Four of these are needed a year, two to a brace, to keep a wearer's waist off the hard inside of a back plate. Each lies between a flat bed on the plate and a soft liner; seen on the left, with distances from the plate's middle line, the plate's edge is 68 mm out at its narrowest, and a channel for air and wires must stay open to 22 mm. A cross run of wires passes at height 511, and the next cushion begins at 615. Round bosses of 16 mm diameter, 3.3 mm proud of the plate's inner wall, stand at 32 and 75 mm, height 589. A liner fastening of 20 x 50 mm, upright, is centred 44 mm out at height 549 and must stay reachable from the liner's side. The cushion's share of a 200 N push on the back is about 22 N, in warmth and sweat.

Sweat rules out an open sponge, so this is closed-cell foam, cut flat from sheet. The bed is flat, so it needs no forming, and one blank turned over serves the other side.

It is 6 mm thick, so the liner lies well above bosses that stand 3.3 mm proud. The blank is about 44 x 92 mm, from the channel's edge at 22 mm to 66 mm out, and from height 517 to 609. That clears the wires below and the next cushion above. After its cut-outs it has about 27 cm² of foam, so 22 N gives 8 kPa.

A window of 21 x 51 mm leaves 0.5 mm all round the liner fastening. The boss at 32 mm gets a notch 18 mm wide, 1 mm clear of it, that runs out into the channel. A closed hole there would leave a sliver of foam about 1 mm wide at the edge. The outer boss stands about 1 mm clear of the far edge. Corners are rounded to 3 mm.

The part in CadQuery (millimetres):

```python
"""Waist cushion, as it lies on the left. The origin is the middle of the blank, half-way through its thickness: 44 mm out from the plate's middle line, at height 563.
x runs away from the middle line, y up and z toward the wearer."""

import math
import cadquery as cq

WALL = 3
SLIDE_GAP = 0.1
FLANK_ANGLE = 11
ROW_STEP = 40
# Height and flank distance of the back shell
BACK_ROWS = [(370, 166), (410, 155), (450, 147), (490, 140), (530, 135), (570, 136), (610, 138),
             (650, 142), (690, 147), (730, 152), (770, 158), (810, 162), (850, 163)]
PLATE_DEPTH = WALL + SLIDE_GAP
SLOT_ROW, SCREW = 589, 32
SLEEVE_SEAT_D = 16
SLEEVE_SEAT_DEPTH = 7
LINER_LEAN, LINER_FOLD = 10, 10.5
HOOK_LENGTH = 50
HOOK_WIDTH = 20
HOOK = (44, 549)
CUSHION_T, CUSHION_CORNER, CUSHION_PLAY, CHANNEL = 6, 3, 1, 22
OUTLINE = [(CHANNEL, 517), (66, 517), (66, 609), (CHANNEL, 609)]
PAD_CORNER = 1.5


def ray(degrees):
    """Cosine and sine of an angle."""
    return math.cos(math.radians(degrees)), math.sin(math.radians(degrees))


COS, SIN = ray(FLANK_ANGLE)
ALONG = cq.Vector(-SIN, -COS, 0)


def reach_at(z):
    """The shell's flank distance at a height within the cushion, on a smooth curve along its rows."""
    k = int((z - BACK_ROWS[0][0]) // ROW_STEP)
    t = (z - BACK_ROWS[k][0]) / ROW_STEP
    weights = ((1 - t) ** 3, 3 * t**3 - 6 * t**2 + 4, -3 * t**3 + 3 * t**2 + 3 * t + 1, t**3)
    return sum(w * reach for w, (_, reach) in zip(weights, BACK_ROWS[k - 1 : k + 3])) / 6


def spot(s, z, depth=0.0):
    """The point (s, z) on the left flank, at a depth under the outside of the wing."""
    return cq.Vector(reach_at(z) - s * SIN - depth * COS, -s * COS + depth * SIN, z)


def seat(s, z, depth, lift):
    """The point lifted squarely off the shell at (s, z)."""
    up = spot(s, z + 0.1) - spot(s, z - 0.1)
    up = (up - ALONG * up.dot(ALONG)).normalized()
    return spot(s, z, depth) + up.cross(ALONG) * lift


def cushion_plane():
    """The cushion lies flat under its liner's flank, with z toward the wearer."""
    level, rise = ray(LINER_LEAN - LINER_FOLD)
    out = cq.Vector(COS * level, -SIN, COS * rise)
    s, z = (sum(values) / len(values) for values in zip(*OUTLINE))
    return cq.Plane(
        origin=seat(s, z, PLATE_DEPTH, -WALL / 2),
        xDir=ALONG - out * ALONG.dot(out),
        normal=out * -1,
    )


CUSHION_PLANE = cushion_plane()


def on_cushion(point):
    """Where a point of the left half lies on the cushion's blank."""
    local = CUSHION_PLANE.toLocalCoords(point)
    return local.x, local.y


foam = (
    cq.Workplane("XY")
    .polyline([on_cushion(spot(s, z, PLATE_DEPTH + WALL)) for s, z in OUTLINE])
    .close()
    .extrude(CUSHION_T / 2, both=True)
    .edges("|Z")
    .fillet(CUSHION_CORNER)
)

# Notch for the screw sleeve, open toward the channel
notch = SLEEVE_SEAT_D + 2 * CUSHION_PLAY
x, y = on_cushion(seat(SCREW, SLOT_ROW, 0, -SLEEVE_SEAT_DEPTH))
sleeve_notch = (
    cq.Workplane("XY")
    .center(x - notch / 2, y)
    .slot2D(2 * notch, notch)
    .extrude(CUSHION_T, both=True)
)

# Window for the hook pad
x, y = on_cushion(seat(*HOOK, PLATE_DEPTH, -WALL / 2))
hook_window = (
    cq.Workplane("XY")
    .center(x, y)
    .rect(HOOK_WIDTH + CUSHION_PLAY, HOOK_LENGTH + CUSHION_PLAY)
    .extrude(CUSHION_T, both=True)
    .edges("|Z")
    .fillet(PAD_CORNER)
)

result = foam.cut(sleeve_notch).cut(hook_window)
```
